The GPS receiver of a small drone sits directly above its processors and power wiring, whose radio noise would drown the satellites. A screen is needed between them.
- GPS module: board 52 x 40 mm and 1.2 mm thick, directly above, antenna on its upper side.
- Fixing: the module's four 2.2 mm tapping screws, on a 44 x 32 mm rectangle about the centre, pass through the screen from below. They are 6.5 mm long and need about 5 mm in the plastic above.
- A compass works 66 mm from the centre and must not be disturbed.
- Weight counts: aim below 10 g.
- Signal frequency: 1.575 GHz.
- Volume: 10,000 a year.

Tinned steel would screen well but pull the compass off, so I use copper, which is non-magnetic and conducts better than aluminium.

Electrically almost any thickness will do: at 1.575 GHz the current runs in the outer 0.002 mm. I take 0.3 mm sheet because it stays flat in handling and leaves 4.9 mm of each screw for the plastic, with its insulating film counted.

The plate is 58 x 46 mm, which overlaps the module by 3 mm on every side, so that the board's edges are shaded from below too. It weighs 7.5 g with its film.

Four 2.5 mm holes clear the module's own screws, so no extra fasteners are needed. The corners have a 3 mm radius. With no bends, the whole part comes off a compound die in one stroke.

The plate is clamped against the module's underside with no gap, where bare copper can short the solder joints, the antenna's feed among them. So the sheet has a 0.1 mm self-adhesive polyimide film on its upper face, punched along with it. The film adds 0.4 g. A joint that stands proud could press through it, so I ask whoever orders the module to specify joints flush underneath, with pins that end within the board's 1.2 mm.

The model, in FreeCAD:

```python
"""GPS shield."""

import FreeCAD as App
import Part
from FreeCAD import Vector

SMALL_CLEAR = 2.5
GPS_PITCH = (44, 32)
SHIELD_T, SHIELD_SIZE, SHIELD_CORNER = 0.3, (58, 46), 3


def gps_screws():
    return [(sx * GPS_PITCH[0] / 2, sy * GPS_PITCH[1] / 2) for sx in (1, -1) for sy in (1, -1)]


# the copper alone; a 0.1 mm polyimide film covers its upper face
width, depth = SHIELD_SIZE
shield = Part.makeBox(width, depth, SHIELD_T, Vector(-width / 2, -depth / 2, 0))
corners = [e for e in shield.Edges if abs(e.Length - SHIELD_T) < 1e-6]
shield = shield.makeFillet(SHIELD_CORNER, corners)

holes = [Part.makeCylinder(SMALL_CLEAR / 2, SHIELD_T + 2, Vector(x, y, -1)) for x, y in gps_screws()]
shield = shield.cut(holes)

result = shield
Part.show(result)
```
